- Datum: lift axis at mid-width; x toward the knee, y across, z up, mm.
- The part joins a robot leg's lift and knee servos on their output side, and covers the gap between them from above.
- Shafts along y at x = 0 and 75. The cases lie tail to tail, x = -10 to 30 and 45 to 85, 20 high (z = ±10) and 40 wide (y = ±20).
- M2 threads in the faces at y = -20: x = 19 and 56 at z = ±7; x = 27 and 48 at z = 0.
- Output discs, 19 across, turn from y = -22.5 outward, and fork arms from y = -26.5.
- A separate flat plate, 1.5 thick and 20 high, holds the opposite faces.
- The hip comes down over the lift end when the leg is raised: keep below z = 18.
- Load: 1.96 N·m stall torque at either servo. 3,000 a year.

A channel round both sides would make the 40 mm cases depend on two bends. This part seats on one face only, so its fit is a flat wall, and it needs just one bend. It is laser-cut from 1.52 mm 5052.

The wall is 44 mm long. It covers all six screws and stops 6 mm short of the discs. At stall it bends in its own plane: even without the roof's help, 1,960 N·mm gives only about 30 MPa across a pair of screw holes. With screw heads on, it stays more than 3 mm inside the fork arms.

The roof bridges the gap between the cases and stiffens the wall against sideways bending. It lies 1.5 mm above them, so that the bend's inside radius clears their edges and the wall lies flat. It reaches across to the outer face of the opposite plate.

The two upper screw holes lie 3 mm below the bend, where folding would distort them. They are drilled in a jig afterwards.

The part in CadQuery (millimetres):

```python
"""Thigh. An angle: the roof, and the wall on the horn side. The other side is a plate of its own, so that no fit lies across a bend."""

import math

import cadquery as cq

THIN = 1.52
M2_CLEAR = 2.4
CORNER_R = 1.5
THIGH_L = 75
SERVO_W = 20
SERVO_H = 40
CAP_HOLES = [(-19, -7), (-19, 7), (-27, 0)]
THIGH_ROOF = 11.5
ROOF_L = 40
HORN_SIDE_L = 44

CASE_HALF = SERVO_H / 2
THIGH_SCREWS = [(-x, -y) for x, y in CAP_HOLES] + [(THIGH_L + x, y) for x, y in CAP_HOLES]

# The bend's centre, in y and z; its inner radius is THIN
BEND_Y = THIN - CASE_HALF
BEND_Z = THIGH_ROOF - THIN
DIAGONAL = math.sqrt(0.5)

# The roof, with the bend at its end
roof = (
    cq.Workplane("YZ", origin=(THIGH_L / 2, 0, 0))
    .moveTo(CASE_HALF + THIN, THIGH_ROOF)
    .lineTo(CASE_HALF + THIN, THIGH_ROOF + THIN)
    .lineTo(BEND_Y, THIGH_ROOF + THIN)
    .threePointArc(
        (BEND_Y - 2 * THIN * DIAGONAL, BEND_Z + 2 * THIN * DIAGONAL),
        (BEND_Y - 2 * THIN, BEND_Z),
    )
    .lineTo(BEND_Y - THIN, BEND_Z)
    .threePointArc(
        (BEND_Y - THIN * DIAGONAL, BEND_Z + THIN * DIAGONAL),
        (BEND_Y, THIGH_ROOF),
    )
    .close()
    .extrude(ROOF_L / 2, both=True)
    .edges("|Z and >Y")
    .fillet(CORNER_R)
)

# The wall, from the bend down to the servo's lower side
wall = (
    cq.Workplane("XZ", origin=(THIGH_L / 2, -CASE_HALF, 0))
    .center(0, (BEND_Z - SERVO_W / 2) / 2)
    .rect(HORN_SIDE_L, BEND_Z + SERVO_W / 2)
    .extrude(THIN)
    .edges("|Y")
    .fillet(CORNER_R)
    .faces("<Y")
    .workplane(origin=(0, 0, 0))
    .pushPoints(THIGH_SCREWS)
    .hole(M2_CLEAR, 2 * THIN)
)

result = roof.union(wall)
```
